Housing over the brush roller of a floor robot, leading dirt into the dust bin. Sizes in mm: x right, y forward from the robot's centre, z from the floor.

- Roller: axis at y −33.5, z 20.5; tip radius 22, length 144; inserted from below. Its left bearing cap, of radius 14, goes in with it and lies at x −79.9 to −74.5.
- Chassis: its floor, on which the housing stands, is at z 12.4; the wall behind, at y −70.9, ends at z 34.
- Brush guard: closes the opening from below, x ±85, y −68 to −9.6, and bears up to z 12.4. Its two latches, 22 wide at x ±45, reach back to y −70.6, into the housing's rear wall, below z 15. A scoop on it, about 55 wide, leads the dirt up into the duct as far as z 28.
- Bin: its foam gasket, with a 56 × 14 opening centred at x 0, z 48 and a 5 wide land, slides up from behind and seals at y −73.4.
- Mounting bosses, tops at z 24: (−70, −0.5), (30, −0.5), (±91.5, −62).
- Roller drive: joins at x 87.8, with a round bearing boss of 22.6 on the roller's axis and lugs at (y, z) = (−41.5, 35.5) and (−24.7, 44.4). Peak torque 0.12 N m.
- It also carries two laser-unit feet at (±40, −33.5, 53), one blower foot at (61, −60, 45) and a reed switch for the bin's magnet, 4 × 4 × 18, upright at (−60, −68.4) on z 26.
- The laser unit's plate lies at z 60, ahead of y −40.
- Suction 2 kPa; grit, hair, damp.
- 30,000 a year.

Air must sweep the roller and carry the dirt off without a ledge to drop it on. An arch of radius 23.2 mm clears the bristles by about 1 mm, and a duct about 60 mm wide rises from its back to the bin.

One ABS moulding does all of this, open below, where the roller enters. Walls are 2 mm, the rear one 1.6 mm. At 2 kPa the area over the roller, some 150 × 50 mm, is drawn down by 15 N, which the curved wall takes easily.

The duct ends in a flat collar, 68 mm wide, so the bin's gasket seals on the duct itself and no joint lies between them. One slide forms its mouth.

At the right end a saddle, open downward, takes the drive's bearing boss, and two blocks take its screws. Those holes lie along x and need a second slide. Posts for laser unit and blower grow from the same piece, which saves separate brackets.

The model, in CadQuery:

```python
"""Roller chamber."""

import math
import cadquery as cq

WALL = 2.4
DRAFT = 1.0
DEEP_DRAFT = 0.6
PIN_DRAFT = 0.55
CORNER = 1
ROOT = 0.8
SHUT_OFF = 3  # the lean of an edge along which the halves of a mould shut on each other
PILOT, HOLE, BOSS_D = 2.3, 3.2, 6.0  # for tapping screws of 2.9
SMALL_PILOT = 1.75
UNDERSIDE = 10
FLOOR = UNDERSIDE + WALL
DECK = 34  # top of the chassis
STEP_Y = -73.6
PINION = (0.5, 12, 0.3)
FIRST_WHEEL = (0.5, 36, -0.3)
ROLLER_PINION = (0.8, 11, 0.3)
IDLER = (0.8, 23, -0.3)
ROLLER_WHEEL = (0.8, 23, 0.3)


def polar(r, angle, about=(0, 0)):
    return about[0] + r * math.cos(math.radians(angle)), about[1] + r * math.sin(math.radians(angle))


def centres(a, b):
    return a[0] * (a[1] + b[1]) / 2


ROLLER_Y = -33.5
ROLLER_Z = 20.5
FLANGE_R = 13.5
ROLLER_STAGES = [(PINION, FIRST_WHEEL), (ROLLER_PINION, IDLER), (IDLER, ROLLER_WHEEL)]
DRIVE_L = sum(centres(*stage) for stage in ROLLER_STAGES)
DRIVE_X = 87.8
DRIVE_RISE = 28
DRIVE_EARS = [(DRIVE_L, -17), (25, -17)]
BEARING_BOSS_D = 22.6
GUARD_X = 85
GUARD_Y = (-68, -9.6)
MOUTH_X = 76
LATCH_X = 45
LATCH_W = 22
CHAMBER_R, CHAMBER_T, SHELF, DUCT_X, DUCT_TOP = 23.2, 2, 24, 30, 56
CHAMBER_SCREWS = [(-70, -0.5), (30, -0.5), (91.5, -62), (-91.5, -62)]
INLET_X = 28
INLET_Z = (41, 55)
SEAL_LAND = 5
COLLAR_X, COLLAR_Y, COLLAR_TOP = INLET_X + SEAL_LAND + 1, (STEP_Y + 0.2, STEP_Y + 4.2), INLET_Z[1] + SEAL_LAND + 1  # the face that the bin's gasket presses on
MAGNET_AT = (-60, -82.2)
REED_Y, REED_SIZE = -68.4, (4, 18)  # it stands upright, as the magnet's axis does
BLOWER_EARS = [(80, -122), (103, -47.6), (61, -60)]
BLOWER_SEAT = 45
LIDAR_FEET = [(28, 22, DECK), (-28, 22, DECK), (40, ROLLER_Y, 53), (-40, ROLLER_Y, 53)]
SIDES = (1, -1)  # right, left


def span(middle, width):
    return middle - width / 2, middle + width / 2


def block(xs, ys, start, end, taper=DRAFT):
    """A rectangle at height start, drawn to height end, narrowing on its way."""
    (x0, x1), (y0, y1) = sorted(xs), sorted(ys)
    return (
        cq.Workplane("XY", origin=((x0 + x1) / 2, (y0 + y1) / 2, start))
        .rect(x1 - x0, y1 - y0)
        .extrude(end - start, taper=taper)
    )


def pins(d, points, start, end, taper=DRAFT):
    """Circles at height start, drawn to height end, narrowing on their way."""
    return (
        cq.Workplane("XY", origin=(0, 0, start))
        .pushPoints(points)
        .circle(d / 2)
        .extrude(end - start, taper=taper)
    )


def pilot_holes(d, points, mouth, floor):
    return pins(d + 0.1, points, mouth, floor, PIN_DRAFT)


def rounded(body, mouth, radius=CORNER):
    """With all its edges rounded, but those that lie at the height of its mouth."""
    return body.edges().filter(lambda edge: edge.BoundingBox().zmax > mouth + 0.1).fillet(radius)


def hollowing(body, inset, mouth, radius=CORNER):
    """A body as it is, or the room that an inset leaves of it, with rounded corners."""
    return rounded(body, mouth, radius) if inset else body


def blend(body, xs, ys, zs, radius=ROOT):
    """Fillets the inside corners whose middles lie within the given ranges."""
    solid = body.solids().val()
    faces = [(face, face.Edges()) for face in solid.Faces()]

    def inside_corner(edge):
        middle = edge.positionAt(0.5)
        if not all(low <= v <= high for v, (low, high) in zip(middle.toTuple(), (xs, ys, zs))):
            return False
        normals = [face.normalAt(middle) for face, rim in faces if any(edge.isSame(e) for e in rim)]
        a, b = normals[0], normals[-1]
        return math.degrees(a.getAngle(b)) > 30 and solid.isInside(middle + (a - b) * 0.02)

    return body.edges().filter(inside_corner).fillet(radius)


def section():
    """Where profiles in y and z are drawn, to be extruded along x."""
    return cq.Workplane("YZ", origin=(-100, 0, 0))


def rib(profile, xs, start, end, taper=DRAFT):
    """A profile in y and z between two drafted sides."""
    return profile.extrude(200).intersect(block(xs, (-200, 200), start, end, taper))


def arch(y, z, radius, foot, taper=DRAFT):
    """A round top with legs that spread down to foot, in y and z."""
    spread = radius + (z - foot) * math.tan(math.radians(taper))
    return (
        section()
        .moveTo(y - radius, z)
        .threePointArc((y, z + radius), (y + radius, z))
        .lineTo(y + spread, foot)
        .lineTo(y - spread, foot)
        .close()
    )


def drive_ears():
    motor = polar(DRIVE_L, DRIVE_RISE, (ROLLER_Y, ROLLER_Z))
    place = cq.Plane(origin=(DRIVE_X, *motor), xDir=(0, *polar(-1, DRIVE_RISE)), normal=(1, 0, 0))
    return [place.toWorldCoords(ear).toTuple()[1:] for ear in DRIVE_EARS]


def chamber_body(inset):
    """The chamber with its duct, or with an inset the room in it."""
    end, rear = DRIVE_X - inset, STEP_Y + WALL + 0.5
    base = block(span(0, 2 * end), (rear + 0.8 * inset, -5.3 - inset), FLOOR, SHELF + CHAMBER_T - inset, DEEP_DRAFT)
    body = hollowing(base, inset, FLOOR)
    body = body.union(pins(12 - 2 * inset, CHAMBER_SCREWS, FLOOR, SHELF + CHAMBER_T - inset))
    for radius, half in ((CHAMBER_R, MOUTH_X + CHAMBER_T - inset), (FLANGE_R + 0.7, end)):
        profile = arch(ROLLER_Y, ROLLER_Z, radius + CHAMBER_T - inset, FLOOR)
        body = body.union(hollowing(rib(profile, span(0, 2 * half), FLOOR, DUCT_TOP, DEEP_DRAFT), inset, FLOOR))
    duct = section().polyline([
        (rear + 0.15 + 0.8 * inset, SHELF - 2),
        (rear + 0.55 + 0.8 * inset, DUCT_TOP + CHAMBER_T - inset),
        (-56 - inset / 2, DUCT_TOP + CHAMBER_T - inset),
        (ROLLER_Y + 8 - inset, 40 - inset / 2),
        (ROLLER_Y, SHELF - 2),
    ]).close()
    duct = rib(duct, span(0, 2 * (DUCT_X + CHAMBER_T - inset)), FLOOR, DUCT_TOP + 5, DEEP_DRAFT)
    return body.union(hollowing(duct, inset, SHELF - 2))


def duct_collar():
    """It stands in the wall of the bin's bay, so that the bin seals on the duct itself."""
    return block(span(0, 2 * COLLAR_X), COLLAR_Y, DECK + 0.2, COLLAR_TOP, DEEP_DRAFT)


def duct_mouth():
    inlet = cq.Sketch().rect(2 * INLET_X, INLET_Z[1] - INLET_Z[0]).vertices().fillet(3)
    return (
        cq.Workplane("XZ", origin=(0, STEP_Y, sum(INLET_Z) / 2))
        .placeSketch(inlet)
        .extrude(-7, taper=DRAFT)
    )


def drive_saddle():
    """It takes the boss of the drive's bearing."""
    profile = arch(ROLLER_Y, ROLLER_Z, BEARING_BOSS_D / 2 + 0.1, FLOOR, SHUT_OFF)
    return rib(profile, (GUARD_X - 1, DRIVE_X + 1), FLOOR, DUCT_TOP, SHUT_OFF)


lidar_points = [foot[:2] for foot in LIDAR_FEET[2:]]

chamber = chamber_body(0)
chamber = blend(chamber, (-100, 100), (STEP_Y + 5, 0), (SHELF + 1, DUCT_TOP), CORNER)
for y, z in drive_ears():
    chamber = chamber.union(block((MOUTH_X, DRIVE_X - 0.15), span(y, 4.6), SHELF, z + 2.6, DEEP_DRAFT))
chamber = chamber.union(pins(BOSS_D + 0.4, lidar_points, 43, LIDAR_FEET[2][2]))
for x, y in lidar_points:
    chamber = blend(chamber, span(x, 8), span(y, 8), (43, LIDAR_FEET[2][2]))
chamber = chamber.union(pins(BOSS_D + 0.4, BLOWER_EARS[2:], SHELF, BLOWER_SEAT))
chamber = chamber.union(duct_collar())
chamber = blend(chamber, (-COLLAR_X, COLLAR_X), (COLLAR_Y[1] - 0.5, COLLAR_Y[1]), (DECK, COLLAR_TOP))
chamber = chamber.union(
    block(span(MAGNET_AT[0], 6), (REED_Y + REED_SIZE[0] / 2, REED_Y + REED_SIZE[0] / 2 + 2), SHELF + CHAMBER_T, SHELF + REED_SIZE[1], DEEP_DRAFT)
)  # carries the reed switch
chamber = chamber.cut(chamber_body(CHAMBER_T)).cut(duct_mouth())
for side in SIDES:  # latch notches
    chamber = chamber.cut(block(span(side * LATCH_X, LATCH_W + 2), (STEP_Y, GUARD_Y[0]), FLOOR, 18, SHUT_OFF))
chamber = chamber.union(
    block((DRIVE_X - 7.2, DRIVE_X - 5.25), span(ROLLER_Y, 12), ROLLER_Z + FLANGE_R + 1.5, ROLLER_Z + 7.8)
)  # keeps the bearing in its seat
for side in SIDES:  # end walls, which seat the guard and the bearing cap
    for ys in ((STEP_Y + 4, ROLLER_Y - FLANGE_R - 0.7), (ROLLER_Y + FLANGE_R + 0.7, -6.5)):
        chamber = chamber.union(block((side * MOUTH_X, side * (MOUTH_X + 2)), ys, SHELF + 0.5, FLOOR, DEEP_DRAFT))
        chamber = blend(chamber, span(side * (MOUTH_X + 2), 0.5), ys, (FLOOR, SHELF + 0.5))
chamber = (
    chamber.cut(drive_saddle())
    .cut(cq.Workplane("YZ", origin=(DRIVE_X - 7, 0, 0)).pushPoints(drive_ears()).circle(SMALL_PILOT / 2).extrude(7))
    .cut(pins(HOLE, CHAMBER_SCREWS, SHELF, SHELF + CHAMBER_T, 0))
    .cut(pilot_holes(PILOT, lidar_points, LIDAR_FEET[2][2], 45))
    .cut(pilot_holes(PILOT, BLOWER_EARS[2:], BLOWER_SEAT, SHELF + 5))
)

result = chamber
```
